An encoder board has to stand square above a magnet on the end of a motor shaft, and this part holds it there. With its seat as z = 0, it drops into a 51.5 mm recess, onto a steel screen 0.91 mm thick, and is clamped by three M2.5 screws on a 42 mm circle at 90, 205 and 330°; the underside of the board, 45 mm across and 1.6 mm thick, lies at z = 13.09, with 2.4 mm holes on a 38 mm circle at 40, 140 and 280° for 2.2 x 9.5 mm tapping screws. The magnet's hub, 14 mm across, turns at up to 6000 rpm from z = 0.6 to 10.1, and loose lead cores run nearby; it works at up to 85 °C, shaken by the machine, in 10,000 motors a year.

Height above the seat sets the sensor's distance from the magnet, so post tops and seat belong in one piece. I mould it in PBT-GF30 V0, which is stiff, does not disturb the magnet and takes tapping screws without inserts.

A 2 mm base carries three posts, 4.8 mm across at the top, with 1.8 mm holes that run right through. The mould's pins meet inside them. The screws bite about 7.9 mm deep.

A guard ring of 28 mm bore, its wall 1.5 mm at the foot, stands to z = 12.5 round the turning hub and magnet. The gap of 0.6 mm that it leaves below the board is too narrow for a core. A ring that ended at z = 8 would leave 5.1 mm open, and a 0.8 mm core that slipped through could be caught by the turning hub or magnet. I ask the board's designer to keep its underside bare above the ring, from 28 to 31 mm across, and above the ribs out to the posts. Short ribs tie the posts to this ring, which stiffens them against vibration. The base is 51.3 mm across, 0.1 mm clear in its recess, and a flat on its rim keeps the gate's stub off the metal.

CAD program (build123d, mm):

```python
"""Encoder carrier."""

import math
from build123d import *

ROOT_FILLET = 0.5
CLEARANCE = {2: 2.4, 2.5: 2.9, 3: 3.4}
CARRIER_SEAT_AT = 108.5
CARRIER_SCREW_CIRCLE_D, CARRIER_SCREW_ANGLES = 42, (90, 205, 330)  # uneven, so that the carrier fits one way
SCREEN_T = 0.91
CARRIER_AT = CARRIER_SEAT_AT + SCREEN_T
CARRIER_D, CARRIER_BORE_D, CARRIER_T = 51.3, 28, 2
GUARD_T, GUARD_H, CARRIER_RIB_T, GATE_FLAT = 1.5, 12.5, 1.2, 24.6  # the guard ends 0.6 under the board, too close for a core to pass
POST_D, POST_HOLE_D, POST_CIRCLE_D, POST_ANGLES = 4.8, 1.8, 38, (40, 140, 280)  # uneven, so that the board fits one way
ENCODER_BOARD_AT = 122.5
DOWN = (Align.CENTER, Align.CENTER, Align.MAX)


def slope(degrees):
    return math.tan(math.radians(degrees))


def turned(x, y, degrees):
    c, s = math.cos(math.radians(degrees)), math.sin(math.radians(degrees))
    return x * c - y * s, x * s + y * c


CARRIER_SCREWS = [turned(CARRIER_SCREW_CIRCLE_D / 2, 0, angle) for angle in CARRIER_SCREW_ANGLES]
POSTS = [turned(POST_CIRCLE_D / 2, 0, angle) for angle in POST_ANGLES]


def inside_corners(part):
    """The edges at which two faces meet in a sharp hollow."""
    normals = {}
    for face in part.faces():
        for edge in face.edges():
            normals.setdefault(edge, []).append(face.normal_at(edge @ 0.5))
    return [edge for edge, pair in normals.items()
            if pair[0].dot(pair[-1]) < 0.95 and part.is_inside(edge @ 0.5 + (pair[0] - pair[-1]).normalized() * 0.05)]


guard, top = CARRIER_BORE_D / 2, ENCODER_BOARD_AT - CARRIER_AT
with BuildPart() as carrier:
    with BuildSketch():
        Circle(CARRIER_D / 2)
        with Locations((GATE_FLAT, 0)):  # keeps the gate's vestige off the recess's wall
            Rectangle(CARRIER_D, CARRIER_D, align=(Align.MIN, Align.CENTER), mode=Mode.SUBTRACT)
        Circle(guard, mode=Mode.SUBTRACT)
        with Locations(*CARRIER_SCREWS):
            Circle(CLEARANCE[2.5] / 2, mode=Mode.SUBTRACT)
    extrude(amount=CARRIER_T)
    with BuildSketch(Plane.XY.offset(CARRIER_T)):  # guard round the magnet's hub, tied to the posts
        Circle(guard + GUARD_T)
        with Locations(*[Rot(Z=angle) * Pos((guard + POST_CIRCLE_D / 2) / 2, 0) for angle in POST_ANGLES]):
            Rectangle(POST_CIRCLE_D / 2 - guard, CARRIER_RIB_T)
        Circle(guard, mode=Mode.SUBTRACT)
    extrude(amount=GUARD_H - CARRIER_T, taper=1)
    with Locations(*[(x, y, top) for x, y in POSTS]):
        Cone(POST_D / 2 + (top - CARRIER_T) * slope(1), POST_D / 2, top - CARRIER_T, align=DOWN)
    fillet(inside_corners(carrier.part), ROOT_FILLET)
    with Locations(*[(x, y, top) for x, y in POSTS]):
        Hole(POST_HOLE_D / 2)

result = carrier.part
```
